In a drone's frame, four rails form a ring round the batteries, and at each corner a joint ties two rails to an arm's tube. Seen from above with the craft's centre as datum, the tube lies along the 45° diagonal, is 41.3 mm across and starts at 143 mm. The rails lie on top of the joint and are screwed down from above with M3 at (108, 86) and (76, 116). The batteries fill the space inside x = 95 and y = 105. The centre board, which carries them, is lowered past the joint from above; toward this corner it ends square to the diagonal at 128 mm. Each rail pushes with about 0.18 kN in flight, and a hand that plugs in a battery presses one rail end down with 40 N. Both hands of corner are needed, 1,200 pieces a year in all.

The rails push in the plane of the joint, so a flat plate is enough. Being flat, it can also be turned over to serve the neighbouring corner. It is laser-cut from 6061-T6.

Two arms, 10.6 and 10.8 mm wide at the rail screws, run to a tongue that lies along the top of the tube and ends at 177 mm. Their inner edges stand at x = 103 and y = 111, clear of the batteries. Two 3.1 mm holes, at 154 and 171 along the diagonal, take rivets, and glue shares the load.

At a screw the narrower arm has 6.4 x 1.52 mm left beside the 4.2 mm hole for a clinch nut, so 0.18 kN gives about 18.5 MPa. The hand's push is the harder case, because it bends the plate flatwise. That sets the thickness of 1.52 mm. I estimate 175 MPa there, still to be tested.

The model, in FreeCAD:

```python
"""Gusset. Lies on top of a spar, and reaches to the ends of two rails. Every other one is turned over."""

import math
import FreeCAD as App
import Part
from FreeCAD import Vector

ARM_ANGLES = (45, 135, 225, 315)  # directions of the craft's four arms; the gusset is drawn at the first
BRACKET_T = 1.52
GUSSET_T = BRACKET_T  # gussets and front rail also take the hand's force on the packs' plugs
CLINCH = {3: (4.2, 6.3, 1.5), 4: (5.4, 7.9, 2)}  # self-clinching nuts: hole, body, height
CORNER_R = 3
GUSSET_RIVETS = (154, 171)
SPAR_RIVET_HOLE = 3.1
RAIL_FACES, RAIL_PITCHES = (100, 108), (172, 152)  # of the side rails and of the end rails; the centre board and its screws pass inside the gussets
RAIL_LINE = 8
GUSSET_W, GUSSET_KNEE, GUSSET_TO = 10, 8, 177


def polar(radius, angle):
    return radius * math.cos(math.radians(angle)), radius * math.sin(math.radians(angle))


def on_arm(angle, station, across, z=0):
    return tuple(App.Rotation(Vector(0, 0, 1), angle).multVec(Vector(station, across, z)))


GUSSET_NUTS = ((RAIL_FACES[0] + RAIL_LINE, RAIL_PITCHES[0] / 2), (RAIL_PITCHES[1] / 2, RAIL_FACES[1] + RAIL_LINE))

(side_x, side_y), (end_x, end_y), half = *GUSSET_NUTS, GUSSET_W / 2
tip = [on_arm(ARM_ANGLES[0], GUSSET_TO, across)[:2] for across in (-half, half)]
outline = [(side_x - half, side_y - half), (side_x + half, side_y - half), (side_x + GUSSET_KNEE, end_y - 2 * half), *tip,
           (end_x - half, end_y + half), (end_x - half, end_y - half), (side_x - half, end_y - half)]
points = [Vector(x, y, -GUSSET_T / 2) for x, y in outline]
gusset = Part.Face(Part.makePolygon(points + points[:1])).extrude(Vector(0, 0, GUSSET_T))
gusset = gusset.makeFillet(CORNER_R, [e for e in gusset.Edges if e.BoundBox.ZLength > GUSSET_T / 2])

holes = [(x, y, CLINCH[3][0] / 2) for x, y in GUSSET_NUTS]
holes += [(*polar(station, ARM_ANGLES[0]), SPAR_RIVET_HOLE / 2) for station in GUSSET_RIVETS]
for x, y, radius in holes:
    gusset = gusset.cut(Part.makeCylinder(radius, 2 * GUSSET_T, Vector(x, y, -GUSSET_T)))

result = gusset
Part.show(result)
```
